A sensor turret stands on the drone's back, and this is its lower half. Coordinates in mm: x aft, y right, z up.

It stands on a flat plinth at z 55.8, x −22.6 to 11.5, y ±11.3. The plinth has a slot (x −11.3 to −3.1, y ±6.6), 2 mm holes at (−14.3, −4.8) and (0, 4.8) reached from below, and a 3 mm moulding stub at (0.5, −0.5). It is 1.1 mm thick there, and its screws are thread-forming ones of 1.7 x 6 mm.

The cap meets it at z 68.3 with an outline of x −20.4 to 10, y ±11.9 and walls of 1.1 mm. A circuit board with its underside at z 70.7 is clamped between the two. The cap's 1.1 mm pilot holes are at (−13.6, 5.8) and (1.4, −6.3), also reached from below, and take thread-forming screws of 1.4 x 6 mm.

A plug needing 5.5 x 10.5 mm must pass down into the hull. A knock puts 20 N aft on the cap at z 76.6. Yearly need: 100,000.

The knock acts 20.8 mm above the plinth, which makes 416 N mm. If the base tips on its rear edge and the forward screw holds it alone, that screw takes about 22 N. Two 3.6 mm bosses with 1.3 mm pilots receive the screws from the plinth.

It is an ABS moulding with 1.1 mm walls. A narrow neck flares out to the cap's outline, so the outside widens all the way up and leaves the mould without a slide. A hollow spigot enters the plinth's slot by 1.4 mm with 0.1 mm of play on each side. It locates the turret and passes the plug.

Two wells run up to the board. They support it and take the cap's screws from below, before the turret goes onto the plinth. Four tabs rise 1.3 mm above the joint to locate the cap sideways. Fore and aft only its screws place it, with 0.15 mm of play each way in their 1.7 mm holes. A 4.6 mm hole in the floor clears the moulding stub.

The model, in CadQuery:

```python
"""Turret base."""

import math
import cadquery as cq

SIDES = (-1, 1)
WALL = 1.1
RIB = 1
DRAFT = 1.2
RIB_DRAFT = 0.8
PILOT = 1.3
BOSS = 3.6
SMALL_CLEAR = 1.7
SMALL_WELL = 3.0
PLINTH_Z = 55.8
HEAD_X, HEAD_Y, HEAD_Z = (-20.4, 10), 11.9, (63.3, 68.3)  # underside, joint
NECK_X, NECK_Y = (-18.8, 4.5), 9.2
TURRET_BOARD_Z = 70.7
CAP_SCREWS, TURRET_SCREWS = [(-13.6, 5.8), (1.4, -6.3)], [(-14.3, -4.8), (0, 4.8)]
SPIGOT_X, SPIGOT_Y = (-11.2, -3.2), 6.5  # its bore passes a seven-way JST SH plug
PLINTH_GATE, PLINTH_RELIEF = (0.5, -0.5), 4.6  # the stub of the plinth's sprue, and the hole in the turret's floor that clears it


def tan(degrees):
    return math.tan(math.radians(degrees))


def level(z):
    return cq.Workplane("XY", origin=(0, 0, z))


def oblong(plane, xs, y):
    """A rectangle between the two xs that reaches y to either side."""
    return plane.moveTo((xs[0] + xs[1]) / 2, 0).rect(xs[1] - xs[0], 2 * y)


def posts(points, d, z0, z1):
    """Bosses, or the pins that core holes: they stand on z0 and are d across at their tips, z1."""
    height = z1 - z0
    cone = cq.Solid.makeCone(d / 2 + height * tan(RIB_DRAFT), d / 2, height)
    return level(z0).pushPoints(points).eachpoint(lambda loc: cone.moved(loc), True)


def pins(points, d, z0, z1):
    return level(z0).pushPoints(points).circle(d / 2).extrude(z1 - z0)


def block(xs, y, z0, z1):
    return oblong(level(z0), xs, y).extrude(z1 - z0)


def turret_foot(inset=0):
    """The turret's base as a solid: a neck that flares to the head."""
    under, joint = HEAD_Z
    flare = (HEAD_Y - NECK_Y - 0.3) * inset / (joint - under)
    head = oblong(
        level(under + inset),
        (HEAD_X[0] + 0.15 + inset, HEAD_X[1] - 1 - inset),
        NECK_Y + 0.3 + flare - 1.12 * inset,
    ).workplane(offset=joint - under - inset)
    head = oblong(
        head, (HEAD_X[0] + inset, HEAD_X[1] - inset), HEAD_Y - 0.05 - 1.12 * inset
    ).loft(ruled=True)
    section = (
        cq.Sketch()
        .rect(NECK_X[1] - NECK_X[0] - 2 * inset, 2 * (NECK_Y - inset))
        .vertices()
        .fillet(2 - inset)
    )
    down = cq.Plane((sum(NECK_X) / 2, 0, under + inset), (1, 0, 0), (0, 0, -1))
    neck = cq.Workplane(down).placeSketch(section).extrude(under - PLINTH_Z, taper=DRAFT)
    return head.union(neck)


floor, (under, joint) = PLINTH_Z + WALL / 2, HEAD_Z

tab_y = (HEAD_Y - 2.9, HEAD_Y - WALL - 0.25)
tab_height = joint + 1.3 - under
grow = tab_height * tan(RIB_DRAFT)
tabs = (
    level(under)
    .pushPoints([(x, side * sum(tab_y) / 2) for x in (HEAD_X[0] + 3.2, HEAD_X[1] - 4) for side in SIDES])
    .rect(RIB + 2 * grow, tab_y[1] - tab_y[0] + 2 * grow)
    .extrude(tab_height, taper=RIB_DRAFT)
    .intersect(turret_foot(WALL / 2).union(block(HEAD_X, HEAD_Y, joint, joint + 2)))
)

# The spigot that passes the lead, the wells of the cap's screws, the bosses for the plinth's screws, the hole over its gate, tabs that locate the cap
spigot = block(SPIGOT_X, SPIGOT_Y, PLINTH_Z - 1.4, PLINTH_Z).faces("<Z").edges().chamfer(0.3)
result = (
    turret_foot()
    .cut(turret_foot(WALL))
    .union(spigot)
    .cut(block((SPIGOT_X[0] + 1.2, SPIGOT_X[1] - 1.2), SPIGOT_Y - 1.2, PLINTH_Z - 2, PLINTH_Z + 2))
    .union(posts(CAP_SCREWS, SMALL_WELL + 2, floor, TURRET_BOARD_Z))
    .cut(posts(CAP_SCREWS, SMALL_WELL, PLINTH_Z - 2, TURRET_BOARD_Z - 1.1))
    .cut(pins(CAP_SCREWS, SMALL_CLEAR, PLINTH_Z, TURRET_BOARD_Z))
    .union(posts(TURRET_SCREWS, BOSS, floor, PLINTH_Z + 6.8))
    .cut(pins(TURRET_SCREWS, PILOT, PLINTH_Z, PLINTH_Z + 5.7))
    .cut(pins([PLINTH_GATE], PLINTH_RELIEF, PLINTH_Z, PLINTH_Z + WALL))
    .union(tabs)
)
```
